A steering column needs a bearing near the top, where it leaves a garden tractor's dash. The dash is 1 mm steel, square to the column, with a 20 mm hole for the shaft and two 5.3 mm screw holes 58 mm either side of it; its upper face is the datum. The steering wheel's plastic sleeve turns in this bearing between 74 and 94 mm above the dash. The sleeve is 22.0 mm across at the lower end of that length and 22.4 mm at the upper end. A driver who leans on the wheel pushes sideways on the bearing with 250 N. It turns slowly and by hand, in sun, rain and dust, and no one will grease it. The volume is 100,000 a year.

PP slides well enough dry at this load: 250 N on 22 × 20 mm is only 0.6 MPa. The whole support is therefore one injection moulding with the bearing in it, and no bush. The PP must be a black, UV-stabilised grade, because plain PP turns brittle in the sun.

It is a hollow cone, 94 mm high, 110 mm across at the dash and 88 mm at the top. The wide foot resists the push, which tips it with 250 × 84 = 21 N·m. Walls are about 2.5 mm, so they cool evenly, and the slope gives draft. Only the lugs are thicker, with up to 5.5 mm between pilot hole and hollow; they cool more slowly and may sink a little.

The bearing is a collar that hangs inside from the top, 20 mm long. Its bore opens from 22.3 to 22.7 mm and follows the sleeve's taper with about 0.3 mm of play. Two lugs at the foot, 18 mm high, have 3.8 mm pilot holes 16 mm deep for 4.8 mm tapping screws driven from below, so no screw heads show.

The part in CadQuery (millimetres):

```python
"""Steering support."""

import cadquery as cq

TAP_PILOT = 3.8
SUPPORT_SCREWS = [(0, -58), (0, 58)]

support = (
    cq.Workplane("XZ")
    .polyline([(0, 0), (55, 0), (44, 94), (0, 94)])
    .close()
    .revolve(360, (0, 0), (0, 1))
    .faces(">Z")
    .edges("%CIRCLE")
    .fillet(4)
)

# screw eyes, each running from 0.8 of the screw's distance out to the screw
eyes = (
    cq.Workplane("XY")
    .pushPoints([(0, 0.9 * y) for _, y in SUPPORT_SCREWS])
    .slot2D(0.2 * 58 + 10, 10, 90)
    .extrude(18, taper=1)
)

# hollow inside, with the bearing tube left standing round the bore
cavity = (
    cq.Workplane("XZ")
    .polyline([(0, 0), (52.5, 0), (41.8, 91.5), (14, 91.5), (13.6, 74), (11.15, 74), (11.35, 94), (0, 94)])
    .close()
    .revolve(360, (0, 0), (0, 1))
    .edges("%CIRCLE")
    .edges(cq.selectors.RadiusNthSelector(-2))
    .fillet(2)
)

screw_holes = cq.Workplane("XY").pushPoints(SUPPORT_SCREWS).circle(TAP_PILOT / 2).extrude(16)

result = support.union(eyes).cut(cavity).cut(screw_holes)
```
